- Sits on a clipped corner of a floating oven window and keeps the glass off the steel spring and retainer. Four per oven, 1,200 a year.
- Glass: 12.7 mm thick, 4.4 kg. The clipped edge is 26 mm long, 250 mm from the pane's centre; the pane's two sides leave it at 45 degrees.
- A spring of 9 mm diameter presses on the shoe's front, 244 mm from the centre, with up to 9 N.
- The retainer is 1.5 mm sheet, its web 251.75 mm from the centre. A slot in it, 5 mm wide and 11.5 mm long, runs in the direction of travel. Its lip stops the shoe at the back, with a 1.5 mm radius inside the bend.
- The pane travels 6.5 mm in all, square to its face. With the door upright, the two lower shoes carry the glass.
- The glass reaches about 220 °C.

PTFE stands 220 °C, slides on steel without grease and is soft against glass. It doesn't flow like a moulding plastic, so at 1,200 a year the shoe is milled from block.

Between glass and retainer there is 1.75 mm. The floor takes 1.5 mm, which leaves 0.25 mm to slide. Each lower shoe bears 4.4 × 9.81 / (2 × cos 45°) = 31 N, spread over the 26 mm edge.

The pocket is 12.3 mm wide for 12.7 mm glass, so it grips. Its ends rise at 45 degrees along both sides of the pane; with a plain slot the pane could turn out of its shoes. A length of 38 mm gives these ramps 4 mm of height.

The shoe is 15 mm deep, which centres the spring on its front. A 4 mm peg runs in the retainer's slot and stops the shoe creeping along the glass. The 1.2 mm chamfers clear the retainer's bend, where a square corner would foul.

The model, in CadQuery:

```python
"""Pane shoe. Its outer face lies at z = 0, 251.5 mm from the pane's centre; z points to that centre, y along the travel."""

import cadquery as cq

GRIP = 0.4
PANE_T = 12.7
SHOE_L = 38
SHOE_D = 15
SHOE_WALL = 1.5
SHOE_CHAMFER = 1.2
PEG_D = 4
PEG_L = 2
POCKET_L, POCKET_R = 30, 2  # floor of the shoe's pocket
SHOE_T, SHOE_SLOT = PANE_T + 2 * SHOE_WALL, PANE_T - GRIP

shoe = (
    cq.Workplane("XY")
    .box(SHOE_L, SHOE_T, SHOE_D, centered=(True, True, False))
    .faces("<Z")
    .edges("|X")
    .chamfer(SHOE_CHAMFER)  # clears the retainer's bend
)

# the pocket's ends follow both edges of the pane, so that it can't turn out of its shoes
floor = cq.Sketch().rect(POCKET_L, SHOE_SLOT).vertices().fillet(POCKET_R)
mouth = cq.Sketch().rect(POCKET_L + 2 * SHOE_D, SHOE_SLOT).vertices().fillet(POCKET_R)
pocket = (
    cq.Workplane("XY", origin=(0, 0, SHOE_WALL))
    .placeSketch(floor, mouth.moved(cq.Location(cq.Vector(0, 0, SHOE_D))))
    .loft()
)

peg = cq.Workplane("XY").circle(PEG_D / 2).extrude(-PEG_L)  # keeps it from creeping along the glass

result = shoe.cut(pocket).union(peg)
```
